An X-ray machine's arm is heavier on one side of its hub, and a ballast in the opposite beam should give back at least 18 N m. The beam is a steel box, 128 mm wide and 48 mm high inside, with a 6 mm wall. From the hub's axis along the beam, the space from 100 to 445 mm is free; across it, cables run more than 40 mm below the middle line. M6 countersunk screws, 16 mm long, come through the rear wall at 200 and 400 mm, 12 mm above the middle line. Rail screws end 1 mm inside the opposite wall. The arm turns through 150°, so the pull of the ballast's weight changes direction. We need 200 a year.

Ballast should be dense, cheap and simple, so this is a length of steel flat bar, sawn, tapped and zinc-plated. Lead would be smaller but soft under its screws, and there is room enough for steel.

The bar measures 280 × 90 × 35 mm and weighs 6.9 kg. Its middle lies 300 mm from the hub: 6.9 × 9.81 × 0.30 = 20 N m. I place it as far out as the space allows, because each kilogram works harder there and the hub then needs fewer of them.

It sits 12 mm above the beam's middle line, which leaves the lower side to the cables. With 35 mm of thickness it stays 12 mm clear of the rail screws. Two M6 threads, 14 mm deep, take the 10 mm of screw that passes the wall. At 68 N of weight they are lightly loaded in any position.

CAD program (build123d, mm):

```python
"""Trim weight."""

from build123d import *

WEIGHT_X, WEIGHT_SCREWS = (160, 440), [(200, 12), (400, 12)]
Z = Vector(0, 0, 1)
CUT = Mode.SUBTRACT
HIGH = (Align.CENTER, Align.CENTER, Align.MAX)
PITCH = {3: 0.5, 4: 0.7, 5: 0.8, 6: 1, 8: 1.25, 10: 1.5, 12: 1.75, 16: 2}
TAP_DRILL = {3: 2.5, 4: 3.3, 5: 4.2, 6: 5, 8: 6.8, 10: 8.5, 12: 10.2, 16: 14}


def on_z(points, z):
    return [(p[0], p[1], z) for p in points]


def facing(points, out):
    return [Location(Plane(origin=p, z_dir=out)) for p in points]


def block(x, y, z, mode=Mode.ADD):
    with Locations((sum(x) / 2, sum(y) / 2, sum(z) / 2)):
        Box(abs(x[1] - x[0]), abs(y[1] - y[0]), abs(z[1] - z[0]), mode=mode)


def drill(points, out, d, depth):
    """Holes from points on the face that looks along out."""
    with Locations(*facing(points, out)):
        Cylinder(d / 2, depth, align=HIGH, mode=CUT)


def tap(points, out, m, depth):
    """Blind tapped holes; the tap drill goes two pitches deeper."""
    drill(points, out, m, depth)
    drill(points, out, TAP_DRILL[m], depth + 2 * PITCH[m])


with BuildPart() as weight:
    block(WEIGHT_X, (-33, 57), (0, 35))
    tap(on_z(WEIGHT_SCREWS, 0), -Z, 6, 14)

result = weight.part
```
